This plate shuts the sloping rear opening of a welding robot's base, and carries what plugs in there. Datum is the opening's centre, x across, y along; sizes in mm.

- Opening 112 × 284. A 2 mm sealing cord lies round it in a 1.5 deep groove, out to 122 × 294. M5 threads in the base: x ±66, y 0 and ±152.
- Power socket at (22, −78): cut-out 35 × 82, M4 screws at ±16, ±51.5 from its centre.
- Signal socket at (−24, −25): 20 body, M4 screws at ±12, ±12.
- Six 12 mm push buttons: x −42 and −18, y −120, −94 and −68.
- M5 earth stud at (30, −5).
- Circuit board behind, centred at (0, 72): six 4.2 mm press-in standoffs at x ±45, y 0 and ±55 from its centre.

Room is 160 × 340. Plugs are pulled by hand, say 100 N. Dust and spatter outside. 1,000 a year.

Everything here is a flat pattern of holes, so it is laser-cut S235 sheet, 150 × 330 × 4 mm. That size covers the seal and leaves 9 mm from the outer rows of fixing holes to the long edges, and 13 mm to the short ones.

The 4 mm thickness lets the sockets and earth stud screw straight into the plate, with no loose nuts behind the sockets. An M4 thread gets more than five turns in it. The plate also has to press a 2 mm cord into a 1.5 mm groove between screws 152 mm apart, which thin sheet would do unevenly.

The power cut-out, the 20.5 mm signal hole and the 12.3 mm button holes are cut by laser. The small holes are drilled, and those for the socket screws and earth stud are tapped. The board's holes are 4.2 mm for the standoffs. Hands reach this plate whenever a cable is changed, so its edges are broken, and the corners have a 6 mm radius.

The part in FreeCAD (millimetres):

```python
"""Connector plate."""

import FreeCAD as App
import Part
from FreeCAD import Vector

STOCK = 3
CLEAR = {3: 3.4, 4: 4.5, 5: 5.5, 6: 6.6, 8: 9, 10: 11, 12: 13.5, 16: 18.5}
PANEL_SIZE, PANEL_SHEET = (150, 330), 4  # connector plate
PANEL_SCREWS = [(x, y) for x in (-66, 66) for y in (-152, 0, 152)]
POWER_SOCKET, SIGNAL_SOCKET, BOARD_AT = (22, -78), (-24, -25), (0, 72)
SOCKET_SCREWS = [(at[0] + s * x, at[1] + t * y) for at, x, y in ((POWER_SOCKET, 16, 51.5), (SIGNAL_SOCKET, 12, 12)) for s in (-1, 1) for t in (-1, 1)]
EARTH_STUD = (30, -5)
BUTTONS = [(x, y) for x in (-42, -18) for y in (-120, -94, -68)]
BUTTON_D = 12
BOARD_HOLES = [(x, y) for x in (-45, 45) for y in (-55, 0, 55)]


def rounded_box(width, length, radius, bottom, top, at=(0, 0)):
    """A box centred on a point, with rounded upright edges."""
    box = Part.makeBox(width, length, top - bottom, Vector(at[0] - width / 2, at[1] - length / 2, bottom))
    upright = [e for e in box.Edges if abs(e.Vertexes[0].Z - e.Vertexes[1].Z) > 0.001]
    return box.makeFillet(radius, upright)


def bored(at, diameter):
    """Cutters for holes through the sheet."""
    return [Part.makeCylinder(diameter / 2, PANEL_SHEET + 2 * STOCK, Vector(x, y, -STOCK)) for x, y in at]


def make_connector_plate():
    plate = rounded_box(*PANEL_SIZE, 6, 0, PANEL_SHEET)
    cutters = [rounded_box(35, 82, 2, -STOCK, PANEL_SHEET + STOCK, POWER_SOCKET)]  # bulkhead housing of size 16 B
    cutters += bored(PANEL_SCREWS, CLEAR[5])
    cutters += bored([SIGNAL_SOCKET], 20.5)
    cutters += bored(BUTTONS, BUTTON_D + 0.3)
    cutters += bored(SOCKET_SCREWS, 4)
    cutters += bored([EARTH_STUD], 5)
    cutters += bored([(BOARD_AT[0] + x, BOARD_AT[1] + y) for x, y in BOARD_HOLES], 4.2)
    return plate.cut(cutters)


result = make_connector_plate()
Part.show(result)
```
